Two lens barrels are laid into an optical module from below. This part shuts them in. Datum: module's rear tip (x), centreline (y), belly (z), in mm.

The barrels' axes are at y=±3.125, z=5. Their 2.92 necks run from x=40.15 to 42.4 in downward-open slots of the cast bulkhead, about 3.15 wide at the mouth. The cups behind are 4.9 across and start at x=36.85. The bulkhead's underside is at z=2.675, with a tapped M1.6 hole at x=41.3. The screw is 4 long, its head 3.2 × 1.3.

Side walls stand at y=±5.5. From x=43 to 47 the part must also floor the fibre ports at z=2.675, leaving 5.8 free in the middle for a latch arm. Below, up to x=43, lie a shield band at z=0.35 and, between its ends, a cover at z=0.2.

The ferrule bores inside the barrels must not be pinched. The joint should shield. 500,000 a year.

The screw must hold firmly, yet no force may reach the plastic necks. So the part is a rigid cap whose top face seats on the bulkhead at z=2.675, metal on metal. Its neck seats are 2.97 mm, 0.05 mm over the barrels.

Zinc die casting gives the cradles and rails in one piece and closes the shield round the necks. The part is tumbled and nickel plated.

Two cradles, 3.0 mm wide, rise into the bulkhead's slots to z=4.2. Behind them, 5.2 mm hollows clear the cups. Forward of x=43 the part splits into two rails that floor the ports and leave 5.8 mm for the latch arm.

The screw's head bears at z=1.6 in a recess, so it stays 0.3 mm above the belly plane. About 1.1 mm of metal lies under the head, leaving some 2.9 mm of screw for the bulkhead. The underside is stepped to z=0.35 and 0.2 to back the band's ends and the cover.

The model, in CadQuery:

```python
"""Optics retainer. A cap that its screw seats on the bulkhead. It shuts the barrels' necks in, and floors the ports beside the latch arm."""

import cadquery as cq

PORT_Y, AXIS_Z = 6.25 / 2, 5.0
PORT = 4.65
SLEEVE_D = 2.92
CLEAR_D = 1.8
HEAD_D = 3.2
DRAFT = 2.2
EDGE_R = 0.2
NOSE_X = 43.0
BULKHEAD_X = 42.4
WINDOW_END = 47.0
GAP = 0.05  # between faces that locate each other
PORT_FLOOR = AXIS_Z - PORT / 2
COVER_T = 0.2
COLLAR_Z = 0.35
COLLAR_GAP = 5.8
CUP_D = 4.9
CUP_X = 36.85
CUP_END = 40.15
RETAINER_X, RETAINER_W, RAIL_Z, CRADLE_W, CRADLE_Z = 38.8, 10.8, 1.2, 3.0, 4.2
CLAMP_X, CLAMP_Z, CUP_ROOM = 41.3, 1.6, CUP_D + 0.3  # the retainer's screw, and the face under its head
NECK_ROOM = SLEEVE_D + GAP  # between bulkhead and retainer: the screw's force passes the barrels by
SIDES = (-1, 1)
PORTS = [(s * PORT_Y, AXIS_Z) for s in SIDES]  # transmit, receive


def level(z, x=0):
    return cq.Workplane("XY", origin=(x, 0, z))


rail_end = WINDOW_END - EDGE_R
retainer = (
    level(RAIL_Z)
    .polyline(
        [
            (RETAINER_X, -RETAINER_W / 2),
            (rail_end, -RETAINER_W / 2),
            (rail_end, -COLLAR_GAP / 2),
            (NOSE_X, -COLLAR_GAP / 2),
            (NOSE_X, COLLAR_GAP / 2),
            (rail_end, COLLAR_GAP / 2),
            (rail_end, RETAINER_W / 2),
            (RETAINER_X, RETAINER_W / 2),
        ]
    )
    .close()
    .extrude(PORT_FLOOR - RAIL_Z, taper=DRAFT)
)

# Underneath it backs the collar's ends, and between them the cover's belly
for width, z in (RETAINER_W, COLLAR_Z), (COLLAR_GAP - EDGE_R, COVER_T):
    retainer = retainer.union(
        level(RAIL_Z, (RETAINER_X + NOSE_X) / 2)
        .rect(NOSE_X - RETAINER_X, width)
        .extrude(z - RAIL_Z, taper=DRAFT)
    )

# Cradles for the necks, and room for the cups
retainer = retainer.union(
    level(PORT_FLOOR, (CUP_END + GAP + BULKHEAD_X) / 2)
    .pushPoints([(0, s * PORT_Y) for s in SIDES])
    .rect(BULKHEAD_X - CUP_END - GAP, CRADLE_W)
    .extrude(CRADLE_Z - PORT_FLOOR, taper=DRAFT)
)
for d, x in (NECK_ROOM, BULKHEAD_X), (CUP_ROOM, CUP_END + GAP):
    retainer = retainer.cut(
        cq.Workplane("YZ", origin=(x, 0, 0))
        .pushPoints(PORTS)
        .circle(d / 2)
        .extrude(CUP_X - x)
    )

# Screw hole, and a recess for the head that is open to the front
recess_w = HEAD_D + EDGE_R
retainer = retainer.cut(
    level(CLAMP_Z, NOSE_X)
    .slot2D(2 * (NOSE_X - CLAMP_X) + recess_w, recess_w)
    .extrude(-CLAMP_Z, taper=-DRAFT)
)
retainer = retainer.cut(level(0, CLAMP_X).circle(CLEAR_D / 2).extrude(CRADLE_Z))

result = retainer
```
